- Half of a motor pod on a drone arm. A second piece, turned over, closes it from the other side.
- Datum: rotor axis and arm axis; x outward, z away from the arm.
- Motor: 62 mm base at z 24, four M4 threads on a 32 mm circle, phase wires at x 25, in a nylon bush for a 12 mm hole with a flange 14 mm wide and 1 mm thick.
- Potted speed controller inside: 34 x 52 x 13, centred at x −3, with M3 screws at y ±19. It needs cooling.
- Arm's end: a 34 mm round neck from x −56 to −32, with a cross hole for an M3 pin at x −45.
- Lamp cover: 44 high, 58 wide, on a flat face at x 38, with an M3 screw at z 13.
- Load: 137 N along the rotor axis, 3 N m about it.
- Rain and vibration; 800 a year.

One shape serves above and below. Screws pass through on the +y side and thread into the −y side, so two equal pieces bolt together and the shop keeps one program.

I mill it from 6061-T6, which also takes the controller's heat. The controller lies against the 4 mm floor, with the motor on the other face and the rotor's wash around it. Countersunk motor screws keep that floor flat. The side walls are 2.5 mm and the nose 3 mm.

A 34 mm saddle grips the arm. Each half stops 0.25 mm short of the middle, so the M4 clamp screws squeeze the neck and not each other. 137 N at 44 mm from the saddle's mid-length is 6 N m, which 24 mm of saddle takes as about 380 N at each end. A pin through the crown stops rotation. The 0.5 mm slit between the halves lets rain in, which the potted controllers bear; it runs out past the lower motor's phase wires.

The part in build123d (millimetres):

```python
"""Mount half. Carries one motor and, inside, its controller. Screws pass through on the +y side and thread into the -y side, so two halves make a pod."""

import math
from build123d import *

PITCH = {2: 0.4, 3: 0.5, 4: 0.7, 5: 0.8, 6: 1}  # ISO metric coarse
CLEAR = {2: 2.4, 3: 3.4, 4: 4.5}  # clearance holes
COLLAR_NECK_D = 34
POD_PIN_X = -45
MOUNT_H, MOUNT_W, MOUNT_NOSE, MOUNT_BACK, MOUNT_NECK = 24, 66, 38, -35, -56
MOUNT_FLOOR, MOUNT_WALL, MOUNT_EDGE, MOUNT_R = 4, 3, 1.5, 5
MOUNT_CORNER = 12  # the box's slanted corners beside the neck
NECK_W, NECK_H, LUG_W, LUG_H, CLAMP_GAP = 35, 21, 56, 8, 0.5
CLAMP_SCREW_Y, NOSE_SCREW, NOSE_SINK, NOSE_SINK_D, NOSE_THREAD = 22.5, (32, 27), 10, 6, 8
MOTOR_SINK = 9  # ISO 10642 M4
COVER_SCREW_Z = 13
LAMP_NOTCH = (14, 4)
PHASE_X, PHASE_HOLE, PHASE_RECESS = 25, 12, (14.2, 1)  # the bush's flange is trapped under the motor
ESC_X = -3
ESC_EAR_Y = 19
MOTOR_PCD = 32
DOWN = (Align.CENTER, Align.CENTER, Align.MAX)
FLIP = Rot(180, 0, 0)


def facing(origin, way, x_dir=None):
    """A place whose z axis points along way."""
    return Location(Plane(origin, x_dir=x_dir, z_dir=way))


def circle_of(radius, count, start=0):
    return [(radius * math.cos(math.radians(start + 360 * k / count)), radius * math.sin(math.radians(start + 360 * k / count))) for k in range(count)]


def bore(d, depth):
    Cylinder(d / 2, depth, align=DOWN, mode=Mode.SUBTRACT)


def tapped(d, depth):
    """A blind thread, with its tap drill three pitches deeper."""
    bore(d, depth)
    bore(d - PITCH[d], depth + 3 * PITCH[d])


MOTOR_SCREWS = circle_of(MOTOR_PCD / 2, 4, 45)


def mount_plan(half_points, radius):
    with BuildSketch() as plan:
        Polygon(*half_points, *((x, -y) for x, y in reversed(half_points)), align=None)
        fillet(plan.vertices(), radius)
    return plan.sketch


MOUNT_SHOULDER = [(MOUNT_NOSE, MOUNT_W / 2), (MOUNT_BACK + MOUNT_CORNER, MOUNT_W / 2)]


def mount_box_plan():
    return mount_plan([*MOUNT_SHOULDER, (MOUNT_BACK, MOUNT_W / 2 - MOUNT_CORNER)], MOUNT_R)


def mount_lug_plan():
    return mount_plan([MOUNT_SHOULDER[0], (MOUNT_BACK + 4, MOUNT_W / 2), (MOUNT_NECK, LUG_W / 2)], MOUNT_R)


def mount_neck_plan():
    """The box and the neck together, as the cutter runs round them."""
    with BuildSketch() as plan:
        Polygon(*(half := [*MOUNT_SHOULDER, (MOUNT_BACK, MOUNT_W / 2 - MOUNT_CORNER), (MOUNT_BACK - MOUNT_W / 2 + MOUNT_CORNER + NECK_W / 2, NECK_W / 2), (MOUNT_NECK, NECK_W / 2)]),
                *((x, -y) for x, y in reversed(half)), align=None)
        fillet(plan.vertices().filter_by(lambda v: v.X > MOUNT_NECK + 1 and abs(v.X - MOUNT_BACK) > 0.1), MOUNT_R)
    return plan.sketch


def mount_pocket_plan():
    x0, x1, y = MOUNT_BACK + MOUNT_WALL, MOUNT_NOSE - MOUNT_WALL, MOUNT_W / 2 - MOUNT_WALL + 0.5
    return mount_plan([(x1, y - MOUNT_CORNER - 1), (x1 - MOUNT_CORNER - 1, y), (x0 + MOUNT_CORNER - 1, y), (x0, y - MOUNT_CORNER + 1)], MOUNT_R + 0.5)


with BuildPart() as half:
    extrude(mount_box_plan(), amount=MOUNT_H)
    chamfer(half.edges().group_by(Axis.Z)[-1], MOUNT_EDGE)
    extrude(mount_neck_plan(), amount=NECK_H)
    extrude(mount_lug_plan(), amount=LUG_H)
    extrude(mount_pocket_plan(), amount=MOUNT_H - MOUNT_FLOOR, mode=Mode.SUBTRACT)
    with Locations(facing((MOUNT_BACK + MOUNT_WALL + 2, 0, 0), (1, 0, 0))):
        bore(COLLAR_NECK_D, MOUNT_W)  # saddle
    split(bisect_by=Plane.XY.offset(CLAMP_GAP / 2))  # the halves stand apart, on washers at the nose, so that they squeeze
    with Locations((MOUNT_NOSE, 0, 0)):
        Box(4 * MOUNT_WALL, LAMP_NOTCH[0], 2 * LAMP_NOTCH[1], mode=Mode.SUBTRACT)
    with Locations((PHASE_X, 0, MOUNT_H)):
        bore(PHASE_HOLE, MOUNT_FLOOR)
        bore(*PHASE_RECESS)
    with Locations(*[Pos(x, y, MOUNT_H - MOUNT_FLOOR) * FLIP for x, y in MOTOR_SCREWS]):
        bore(CLEAR[4], MOUNT_FLOOR)
        Cone(CLEAR[4] / 2, MOTOR_SINK / 2, (MOTOR_SINK - CLEAR[4]) / 2, align=DOWN, mode=Mode.SUBTRACT)
    with Locations(*[(ESC_X, s * ESC_EAR_Y, MOUNT_H) for s in (1, -1)]):
        bore(3, MOUNT_FLOOR)
    for side, d in ((1, CLEAR[4]), (-1, 4)):
        with Locations((POD_PIN_X, side * CLAMP_SCREW_Y, LUG_H)):
            bore(d, LUG_H)
    with Locations((*NOSE_SCREW, MOUNT_H)):
        bore(CLEAR[3], MOUNT_H)
        bore(NOSE_SINK_D, NOSE_SINK)
    with Locations(Pos(NOSE_SCREW[0], -NOSE_SCREW[1]) * FLIP):
        tapped(3, NOSE_THREAD)
    with Locations((POD_PIN_X, 0, NECK_H)):
        bore(3, 6)
    with Locations(facing((MOUNT_NOSE, 0, COVER_SCREW_Z), (1, 0, 0))):
        bore(3, MOUNT_WALL)

result = half.part
```
